Datum: the machine's middle (x), the front face (y = 0, positive to the rear) and the floor (z).

- Front panel below the right work bay; it keeps hands out from the front and from below. 150 a year.
- Face from z = 788 to 892. To the left, a keyboard bay's floor plate ends at x = -7.
- Right: it laps over the side wall, whose outer face is at x = 563, with M4 nuts at y = 60 and 200, z = 840.
- Top: a sill stands on it at y = 30 to 31.5, from x = 71 to 497.
- Below: a frame bar begins at y = 129, its top at z = 787.
- Left end: a 3 mm stay, welded onto the bottom flange, is screwed down to that bar and holds this end.
- A control plate, 262 wide about x = 382, is welded to the front.
- USB socket at x = 527, z = 840, with M3 screws 14 above and below.
- A hand leans on the top with 100 N.

This is an open box, so I fold it in one piece from 2 mm DC01, cut by laser. At 150 a year no press tool would pay.

Each flange goes as far as its neighbour asks. The top one is 33 deep, which leaves 1.5 mm behind the sill's wall for the weld. The bottom one is 126 deep and ends 3 mm short of the frame bar, too narrow for a finger. The right one runs 230 back outside the side wall and has two 4.5 mm holes for its screws. A 30 mm flange stiffens the left end, 1 mm from the bay's floor.

The top edge is where hands lean, so it has an inside radius of 4. A hand 100 mm wide, pressing with 100 N at 28 mm from the face, bends the flange with 2.8 N·m, or 42 MPa.

The socket gets a window of 8 x 16, and the bottom a 4 mm hole for an earth stud.

The part in FreeCAD (millimetres):

```python
"""Apron."""

import math
import FreeCAD as App
import Part
from FreeCAD import Vector


def grid(across, along):
    return [(a, b) for a in across for b in along]


def both(size, about=0):
    return (about - size, about + size)


def moved(points, a=0, b=0):
    return [(p + a, q + b) for p, q in points]


CLEARANCE = {2: 2.4, 2.5: 2.9, 3: 3.4, 4: 4.5, 5: 5.5, 6: 6.6, 8: 9, 10: 11}
APRON_HALF, APRON_Z, APRON_T, APRON_LEFT, APRON_RETURN, APRON_FLOOR = 565, (788, 892), 2, -6, 230, 126
APRON_SCREWS, APRON_EARTH = grid((60, 200), (840,)), [(530, 80)]
USB = (527, 840)
USB_HOLES = grid((0,), both(14))
SILL_Y = (30, 197)
WAYS = {"+x": (1, 0, 0), "-x": (-1, 0, 0), "+y": (0, 1, 0), "-y": (0, -1, 0), "+z": (0, 0, 1), "-z": (0, 0, -1)}
RELIEF = 0.3


def face(side, level, points):
    """Places on the face that looks toward side, each with the way out of it. Points are (x, y), (x, z) or (y, z)."""
    k = "xyz".index(side[1])
    return [(Vector(*p[:k], level, *p[k:]), Vector(*WAYS[side])) for p in points]


def block(x, y, z, corner=0):
    """A box between the limits x, y and z; its edges along y rounded (corner)."""
    box = Part.makeBox(x[1] - x[0], y[1] - y[0], z[1] - z[0], Vector(x[0], y[0], z[0]))
    if corner:
        edges = [e for e in box.Edges if abs(e.Vertexes[0].Y - e.Vertexes[1].Y) > 1e-6]
        box = box.makeFillet(corner, edges)
    return box


def hole(spots, d, depth):
    return [Part.makeCylinder(d / 2, depth, p, -out) for p, out in spots]


def screw_hole(spots, size, depth):
    return hole(spots, CLEARANCE[size], depth)


def flange(start, end, out, t, length, radius):
    """A bend and its leg, folded toward +y on the edge from start to end. radius is the inner one."""
    def at(a, b):
        return start + out * a + Vector(0, b, 0)

    outer, h = radius + t, math.sqrt(0.5)
    profile = Part.Wire([
        Part.Arc(at(0, 0), at(outer * h, outer - outer * h), at(outer, outer)).toShape(),
        Part.LineSegment(at(outer, outer), at(outer, length)).toShape(),
        Part.LineSegment(at(outer, length), at(radius, length)).toShape(),
        Part.LineSegment(at(radius, length), at(radius, outer)).toShape(),
        Part.Arc(at(radius, outer), at(radius * h, outer - radius * h), at(0, t)).toShape(),
        Part.LineSegment(at(0, t), at(0, 0)).toShape(),
    ])
    return Part.Face(profile).extrude(end - start)


def folded(across, along, t, flanges):
    """A sheet t thick whose outer face lies at y = 0.
    flanges gives the length and bend radius on the left, upper, right and lower edge."""
    left, upper, right, lower = [radius + t for length, radius in flanges]
    x0, x1 = across[0] + left, across[1] - right
    z0, z1 = along[0] + lower, along[1] - upper
    rim = [Vector(x0, 0, z0), Vector(x0, 0, z1), Vector(x1, 0, z1), Vector(x1, 0, z0)]
    sheet = Part.makeBox(x1 - x0, t, z1 - z0, rim[0])
    legs = []
    for k, side in enumerate(("-x", "+z", "+x", "-z")):
        start, end = rim[k], rim[(k + 1) % 4]
        way = (end - start).normalize()
        length, radius = flanges[k]
        legs.append(flange(start + way * RELIEF, end - way * RELIEF, Vector(*WAYS[side]), t, length, radius))
    return sheet.multiFuse(legs).removeSplitter()


apron = folded((APRON_LEFT, APRON_HALF), APRON_Z, APRON_T,
               [(30, APRON_T), (SILL_Y[0] + 3, 4), (APRON_RETURN, APRON_T), (APRON_FLOOR, APRON_T)])
cuts = [block(both(4, USB[0]), (0, APRON_T), both(8, USB[1]), corner=1)]
cuts += screw_hole(face("-y", 0, moved(USB_HOLES, *USB)), 3, APRON_T)
cuts += screw_hole(face("+x", APRON_HALF, APRON_SCREWS), 4, APRON_T)
cuts += hole(face("-z", APRON_Z[0], APRON_EARTH), 4, APRON_T)

result = apron.cut(cuts)
Part.show(result)
```
